Holds lamp, lens and circuit board of an optical encoder in line, and keeps dust off its disc. Depth counts rearward from the motor's rear face; angles are from x, y up; mm.

- Motor: 26 H7 bore, M3 threads at x ±30.5.
- Turning inside: 10 shaft; 15 hub from depth 4, 23 wide from 13.1; 39 disc from 15.1 to 16.1; 12 magnet from 16.3 to 18.3.
- Board: 60 across, 15 bore, front at 18. Tapping screws, 2.2 mm, on radius 25.5 at 40, 140 and 270°; 2.04 locating hole at 70°, slot at 250°.
- Lamp: 4.7 can, 5.4 flange, chip 1 mm above its base; wires rise to the board at y 28.2.
- Lens: 6 across, 1.5 edge, 2.5 thick, focus 8.4 from its flat face. Both at y 17.5; beam 5.1.

A 72 mm cover closes over it. 20,000 a year.

One moulding in glass-filled PBT sets lamp, lens and board, so their alignment comes from the mould and not from assembly.

A 53 mm cup surrounds the disc; its wall is 2 mm at the floor and, with draft, 1.4 mm at the rim. The board closes it at depth 18, all but a running gap of 1.5 mm between its bore and the magnet. A 25.9 mm pilot centres it in the motor, and two feet take the M3 screws. The shaft turns in a 16.5 mm hole.

The lens sits flat side down at depth 12 in a 9 mm tower. The lamp's base lies at 2.6 mm, which puts the chip 8.4 mm from the lens, at its focus. The tower ends at 13.3 mm; the lens stands above it and still clears the disc by 0.6 mm. A channel leads the lamp's wires out sideways. Alone it would let dust into the cup: it is 3.5 mm deep and the floor only 2 mm thick, so it would break through between tower and wall in a window of about 3.7 by 2.5 mm, and through the foot of the wall. A block 7 mm wide therefore joins tower and wall there, up to depth 5, and roofs the channel with 1.5 mm.

Three posts take the board's screws; their uneven angles and the dowels let it fit one way only. Two moulded 2 mm dowels place the board, because screws in clearance holes wouldn't set the detector on its tracks.

The model, in FreeCAD:

```python
"""Encoder holder. The motor's rear face, depth 0, lies at z = -112, and depth runs toward -z."""

import math
import FreeCAD as App
import Part
from FreeCAD import Vector

EDGE = 0.5  # radius in the cup's inner corner, and how far the dowels pass the board
THREADS = {3: (0.5, 2.5, 3.4, 7.5, 9), 4: (0.7, 3.3, 4.5, 9, 10.5), 5: (0.8, 4.2, 5.5, 12, 14)}
ENCODER_Z = -112  # the face that the encoder stands on
ENCODER_PILOT_D = 26
BOARD_T = 1.6
BOND = 0.03  # glue line
ENCODER_BOARD_Z = -130
TRACK_Y = 17.5
HOLDER_D, HOLDER_WALL = 53, 2
HOLDER_DRAFT = 1
HOLDER_HOLE = 16.5
HOLDER_PILOT_L, HOLDER_PLAY = 2.5, 0.1
FOOT_X, FOOT_W, FOOT_T = 30.5, 8, 3.5
POST_CIRCLE, POST_D, POST_HOLE = 51, 5.4, 1.9
POST_ANGLES = (40, 140, 270)  # uneven, so that the board fits one way
DOWEL_D, DOWEL_POST_D, DOWEL_ANGLES = 2, 3.8, (70, 250)  # moulded dowels, which set the detector on the tracks
LENS_D = 6
LENS_FOCUS = 8.4
LENS_Z, BEAM_D = -124, 5.1
LAMP_CAN, LAMP_FLANGE, LAMP_DIE = (4.7, 2.7), (5.4, 0.2), 1  # TO-46: diameters and heights, and the height of its chip
LAMP_Z = LENS_Z + LENS_FOCUS + LAMP_DIE
TOWER_D, TOWER_Z = 9, -125.3
ROOF_W, ROOF_T = 7, 1.5  # block over the way of the lamp's wires, which is deeper than the floor is thick


def lean(depth, degrees):
    """How far a wall leans over a depth."""
    return abs(depth) * math.tan(math.radians(degrees))


def polar(radius, degrees):
    return radius * math.cos(math.radians(degrees)), radius * math.sin(math.radians(degrees))


def revolved(corners, y=0):
    """Half a section (radius, z), revolved about the upright axis through (0, y)."""
    points = [Vector(r, y, z) for r, z in corners]
    face = Part.Face(Part.makePolygon(points + points[:1]))
    return face.revolve(Vector(0, y, 0), Vector(0, 0, 1), 360)


def rounded_rectangle(x, y, z, length, width, radius):
    """A wire about the centre (x, y, z)."""
    arcs = []
    for sx, sy, start in ((1, 1, 0), (-1, 1, 90), (-1, -1, 180), (1, -1, 270)):
        centre = Vector(x + sx * (length / 2 - radius), y + sy * (width / 2 - radius), z)
        arcs.append(Part.Arc(*[centre + Vector(*polar(radius, start + turn), 0) for turn in (0, 45, 90)]))
    edges = []
    for arc, following in zip(arcs, arcs[1:] + arcs[:1]):
        edges += [arc.toShape(), Part.LineSegment(arc.EndPoint, following.StartPoint).toShape()]
    return Part.Wire(edges)


FEET = [(FOOT_X, 0), (-FOOT_X, 0)]
POSTS = [polar(POST_CIRCLE / 2, a) for a in POST_ANGLES]
DOWELS = [polar(POST_CIRCLE / 2, a) for a in DOWEL_ANGLES]
LAMP_BORE = (LAMP_CAN[0] / 2 + 0.05, LAMP_Z - LAMP_CAN[1])  # radius and z at which the seats of lamp and lens meet


def holder_pins():
    """What is hollowed from the front: the lamp's seat, the way out for its wires, and the feet of the posts."""
    flange, step = LAMP_FLANGE[0] / 2, LAMP_Z - LAMP_FLANGE[1]
    seat = revolved([(0, ENCODER_Z), (flange + 0.2, ENCODER_Z), (flange + 0.1, step), (LAMP_BORE[0] + 0.04, step), LAMP_BORE, (0, LAMP_BORE[1])], TRACK_Y)
    corners = [(-1.95, ENCODER_Z), (-1.75, ENCODER_Z - FOOT_T), (1.75, ENCODER_Z - FOOT_T), (1.95, ENCODER_Z)]
    points = [Vector(x, TRACK_Y, z) for x, z in corners]
    way = Part.Face(Part.makePolygon(points + points[:1])).extrude(Vector(0, HOLDER_D / 2 - TRACK_Y + 1, 0))
    feet = [Part.makeCone(1.1, 1.3, 8.5, Vector(x, y, ENCODER_Z - 8.5)) for x, y in POSTS]
    return [seat, way] + feet


floor, top, outer, pilot = ENCODER_Z - HOLDER_WALL, ENCODER_BOARD_Z, HOLDER_D / 2, (ENCODER_PILOT_D - HOLDER_PLAY) / 2
slope, nose = lean(floor - top, HOLDER_DRAFT), ENCODER_Z + HOLDER_PILOT_L
down = Vector(0, 0, -1)

# dust cup with its pilot
cup = revolved([
    (HOLDER_HOLE / 2, ENCODER_Z), (pilot - 1.4, ENCODER_Z), (pilot - 1.3, nose), (pilot - 0.3, nose), (pilot, nose - 0.5), (pilot, ENCODER_Z), (outer, ENCODER_Z),
    (outer - slope, top), (outer - HOLDER_WALL + slope, top), (outer - HOLDER_WALL, floor), (HOLDER_HOLE / 2 + 0.1, floor)])
inner_corner = [e for e in cup.Edges if isinstance(e.Curve, Part.Circle)
                and abs(e.Curve.Center.z - floor) < 1e-4 and abs(e.Curve.Radius - (outer - HOLDER_WALL)) < 1e-4]
cup = cup.makeFillet(EDGE, inner_corner)

parts = []
inset = lean(FOOT_T, HOLDER_DRAFT)
for x, y in FEET:
    x = x * (1 - 1 / FOOT_X)
    parts.append(Part.makeLoft([
        rounded_rectangle(x, y, ENCODER_Z, FOOT_W + 2, FOOT_W, 2),
        rounded_rectangle(x, y, ENCODER_Z - FOOT_T, FOOT_W + 2 - 2 * inset, FOOT_W - 2 * inset, 2 - inset)], True, True))

# posts for the board's screws and dowels, and the lamp's tower
for places, size, end in ((POSTS, POST_D, top), (DOWELS, DOWEL_POST_D, top), ([(0, TRACK_Y)], TOWER_D, TOWER_Z)):
    height = ENCODER_Z - end
    for x, y in places:
        parts.append(Part.makeCone(size / 2, size / 2 - lean(height, HOLDER_DRAFT), height, Vector(x, y, ENCODER_Z), down))
tip = top - BOARD_T - EDGE
for x, y in DOWELS:
    dowel = Part.makeCylinder(DOWEL_D / 2, top - tip, Vector(x, y, top), down)
    rim = [e for e in dowel.Edges if isinstance(e.Curve, Part.Circle) and abs(e.Curve.Center.z - tip) < 1e-4]
    parts.append(dowel.makeChamfer(0.4, rim))

# block from the tower into the wall, which keeps the way of the wires shut off from the cup
wires = []
for depth in (0, FOOT_T + ROOF_T):
    inset = lean(depth, HOLDER_DRAFT)
    x, z = ROOF_W / 2 - inset, ENCODER_Z - depth
    near, far = TRACK_Y + inset, (HOLDER_D - HOLDER_WALL) / 2 - inset
    wires.append(Part.makePolygon([Vector(-x, near, z), Vector(x, near, z), Vector(x, far, z), Vector(-x, far, z), Vector(-x, near, z)]))
parts.append(Part.makeLoft(wires, True, True))

holder = cup.multiFuse(parts).removeSplitter()

# seat of the lens, and the way of the light to it
lens = LENS_D / 2 + BOND
holder = holder.cut(revolved([
    (0, TOWER_Z), (lens + 0.3, TOWER_Z), (lens, TOWER_Z + 0.3), (lens, LENS_Z), (BEAM_D / 2, LENS_Z), LAMP_BORE, (0, LAMP_BORE[1])], TRACK_Y))
for x, y in POSTS:
    holder = holder.cut(Part.makeCone(POST_HOLE / 2, POST_HOLE / 2 - 0.08, 6.5, Vector(x, y, top)))
for x, y in FEET:
    holder = holder.cut(Part.makeCone(THREADS[3][2] / 2 + 0.06, THREADS[3][2] / 2, FOOT_T, Vector(x, y, ENCODER_Z - FOOT_T)))
for pin in holder_pins():
    holder = holder.cut(pin)

result = holder.removeSplitter()
Part.show(result)
```
